Three AA cells lie side by side in a toy's battery bay, joined in series. This contact links the plus end of one cell to the minus end of the next.

Datum: the bay's ceiling, at the middle of the first cell.
- Cell axes 7.4 mm below the ceiling and 14.6 mm apart. Seen from inside the bay, the second cell lies to the left of the first.
- Behind each cell the end wall has a groove 9.2 wide and 0.6 deep, closed in front by two lips with a 6.4 gap. The cell's nub reaches through the gap to 1.3 mm from the wall.
- At the other cell a coil spring, 5.1 mm inside, is soldered on and must be centred. It presses with up to 4.6 N.
- Between the grooves there is room only in the lowest 3.1 mm above the door, which lies 14.8 below the ceiling.
- Above the first cell, against the end wall, a slot 3.2 × 1 mm leads up through the 1.5 mm ceiling into a well, where the contact can be potted.
- Up to 1 A; damp air. Two per toy, 400,000 a year.

Both cells' ends lie on one wall, so a flat blank does the job without a bend. It is stamped from 0.3 mm DC01 strip, which is cheap and solders well. Nickel plating keeps the contact clean.

Two leaves, 9 mm wide, slide up into the grooves. A strap 2.5 mm high joins them along the foot, in the only space left free. Its section of 0.75 mm² over 14.6 mm has about 2.5 mΩ, so 1 A loses about 2.5 mV.

Each leaf has the same dimple, 1 mm high and 4.6 mm across at its foot. On one leaf it brings the metal forward to meet the nub. On the other it centres the 5.1 mm spring for soldering.

A tag 3 mm wide and 4.3 mm long passes up through the ceiling. Potting compound flows through its 1.5 mm hole and locks the contact in. Corners are rounded 0.3 mm, which spares the die.

The part in CadQuery (millimetres):

```python
"""Bridge contact.

The origin lies at the middle of the first leaf's foot, on its back, 14.4 below the bay's ceiling; y points up, and z into the bay.
"""

import cadquery as cq

WALL = 1.5
CELL_PITCH = 14.6
BELLY_Z = 14
BAY_TOP = 30.3
DOOR_TOP = BELLY_Z + WALL
CELL_Z = (DOOR_TOP + BAY_TOP) / 2
STRIP_T, CONTACT_W, CONTACT_H, CONTACT_R, STRAP_H, DIMPLE_D, DIMPLE_H = 0.3, 9, 14.4, 0.3, 2.5, 2.6, 1
TAG_W = 3
TAG_L = 4.3
TAG_HOLE = 1.5
DIMPLE_AT, TAG_HOLE_AT = CELL_Z - BAY_TOP + CONTACT_H, CONTACT_H + TAG_L - TAG_W / 2  # over a contact's foot


def turned(points):
    """A solid of revolution about z through (radius, height) points."""
    return cq.Workplane("XZ").polyline(points).close().revolve(360, (0, 0, 0), (0, 1, 0))


def contact_outline(cells):
    """A leaf with a tag on top; for two cells, a strap along its foot leads to a second leaf."""
    half, tag, top = CONTACT_W / 2, TAG_W / 2, CONTACT_H + TAG_L
    leaf = [(half, 0), (half, CONTACT_H), (tag, CONTACT_H), (tag, top), (-tag, top), (-tag, CONTACT_H), (-half, CONTACT_H)]
    second = [(-half, STRAP_H), (half - CELL_PITCH, STRAP_H), (half - CELL_PITCH, CONTACT_H), (-half - CELL_PITCH, CONTACT_H), (-half - CELL_PITCH, 0)]
    return leaf + (second if cells == 2 else [(-half, 0)])


cells = 2

top, foot = DIMPLE_D / 2, DIMPLE_D / 2 + DIMPLE_H
dimple = turned([(0, 0), (foot, 0), (top, DIMPLE_H), (0, DIMPLE_H)])
strip = (
    cq.Workplane("XY")
    .polyline(contact_outline(cells))
    .close()
    .extrude(STRIP_T)
    .edges("|Z")
    .fillet(CONTACT_R)
    .cut(cq.Workplane("XY").center(0, TAG_HOLE_AT).circle(TAG_HOLE / 2).extrude(STRIP_T))
)
for k in range(cells):
    strip = strip.union(dimple.translate((-k * CELL_PITCH, DIMPLE_AT, STRIP_T)))
    strip = strip.cut(dimple.translate((-k * CELL_PITCH, DIMPLE_AT, 0)))

result = strip
```
